This is the shaft for the lower and middle of three feed-tearing rollers; the same shaft should do for both. That makes 120 a year.

Along the axis, from the wagon's centre:
- two welded end discs of the roller tube, at 462 to 468 mm on each side
- two flange bearings, 35 mm bore, inner rings at 498.5 to 541.4 mm on each side, held by grub screws
- on the left, chain sprockets with 35 mm bores and 10 mm keyways, hubs at 546.5 to 576.5 and 584.5 to 614.5 mm; the middle roller has both, the lower one only the outer
- a closed bearing cap on the right, 548 mm out inside, and a guard on the left, 712 mm out

It turns at 190 rpm. If one roller jams it gets 150 N m, and the outer chain then pulls with 3.1 kN at 590 mm.

With every bore at 35 mm, the shaft can be one plain diameter from end to end. Bright bar to h9 fits the bearing inserts as bought, so nothing needs turning down or grinding. That leaves chamfered ends and milled key seats.

The worst bending is at the left bearing, whose balls run 516 mm out: 3.1 kN × 74 mm = 229 N m, or 54 MPa in a 35 mm bar. The 150 N m adds 28 MPa of shear, counted on the 30 mm left under a key seat. S355 is ample and welds well to the end discs.

The shaft runs from 545 mm on the right, just inside the cap, to 620 mm on the left, 5.5 mm past the outer hub: 1,165 mm in all. Two seats for keys 10 × 8 × 25, 5 mm deep, lie in line under the hubs. The lower roller leaves one empty, which costs less than keeping a second shaft in stock. The journals are masked when the roller is painted.

The part in FreeCAD (millimetres):

```python
"""Roller shaft."""

import FreeCAD as App
import Part
from FreeCAD import Vector

KEY_10 = (10, 8, 25, 5)  # DIN 6885 A: width, height, length, with the depth of its seat in the shaft
UCF207_BORE = 35
TOOTH_W = 11
ROLLER_HUB = (65, 30)
ROLLER_END_X = 545
ROLLER_SHAFT_X = 620
ROLLER_CHAIN_XS = (552, 590)
X, Z = Vector(1, 0, 0), Vector(0, 0, 1)

ROLLER_KEY_XS = [x + (ROLLER_HUB[1] - TOOTH_W) / 2 for x in ROLLER_CHAIN_XS]


def pin(d, start, end, edge=1):
    bar = Part.makeCylinder(d / 2, end - start, Vector(0, 0, start), Z)
    return bar.makeChamfer(edge, [e for e in bar.Edges if isinstance(e.Curve, Part.Circle)])


def key_seat(d, key, z):
    width, height, length, depth = key
    x, r, s = d / 2 - depth, width / 2, (length - width) / 2
    a, b = Vector(x, -r, z - s), Vector(x, -r, z + s)
    c, e = Vector(x, r, z + s), Vector(x, r, z - s)
    slot = Part.Wire([
        Part.LineSegment(a, b).toShape(),
        Part.Arc(b, Vector(x, 0, z + length / 2), c).toShape(),
        Part.LineSegment(c, e).toShape(),
        Part.Arc(e, Vector(x, 0, z - length / 2), a).toShape(),
    ])
    return Part.Face(slot).extrude(X * height)


bar = pin(UCF207_BORE, -ROLLER_END_X, ROLLER_SHAFT_X)
for z in ROLLER_KEY_XS:
    bar = bar.cut(key_seat(UCF207_BORE, KEY_10, z))

result = bar
Part.show(result)
```
